One of these sits at each end of the winding in a 120 V heating cartridge and keeps it in the middle of an earthed steel tube, riding on two parallel 0.9 mm pins that lie 1.3 mm either side of the tube's axis. Quartz sand is shaken in from one end while the tube's bore is still 9.2 mm and has to run past the part; the tube is then swaged to an 8.6 mm bore, at which the part must hold the pins central. It has to insulate at up to 400 °C and may take up to 6 mm along the axis, and 40,000 are needed a year.

The part has to fill the tube to centre the pins, yet let sand through. A fluted disc does both, and because its section is constant it can be extruded in steatite, cut to length and fired.

The outside is 8.6 mm, the tube's final bore, so the swaged wall closes onto it. The two bores are 1.0 mm, which leaves 0.1 mm for threading it over the pins.

Four flutes of 1.3 mm radius are cut into the rim, each opening about 2.5 mm² for the sand. They lie at 45° to the line of the pins, where 1.7 mm of ceramic remains between flute and bore. Between them stand four lands about 4 mm wide, two of them in line with the pins.

A length of 5 mm keeps the bead square in the tube and within the 6 mm allowed.

The model, in FreeCAD:

```python
"""Centring bead. One on the pins at each end of the winding keeps it off the sheath; the sand runs down its flutes."""

import FreeCAD as App
import Part
from FreeCAD import Vector

SHEATH_BORE = 8.6
BEAD_L, BEAD_BORE, FLUTE_R = 5, 1, 1.3
PIN_X = 1.3


def two_bore(d, bore, length, aside=0):
    """A round piece that the two pins pass through."""
    piece = Part.makeCylinder(d / 2, length)
    piece.rotate(Vector(0, 0, 0), Vector(0, 0, 1), 45)  # puts the seam where a flute removes it
    bores = [Part.makeCylinder(bore / 2, length, Vector(x, aside, 0)) for x in (-PIN_X, PIN_X)]
    return piece.cut(bores)


plain = two_bore(SHEATH_BORE, BEAD_BORE, BEAD_L)
flute = Part.makeCylinder(FLUTE_R, BEAD_L + 2, Vector(SHEATH_BORE / 2, 0, -1))
flutes = [flute.rotated(Vector(0, 0, 0), Vector(0, 0, 1), angle) for angle in (45, 135, 225, 315)]
bead = plain.cut(flutes)

result = bead
Part.show(result)
```
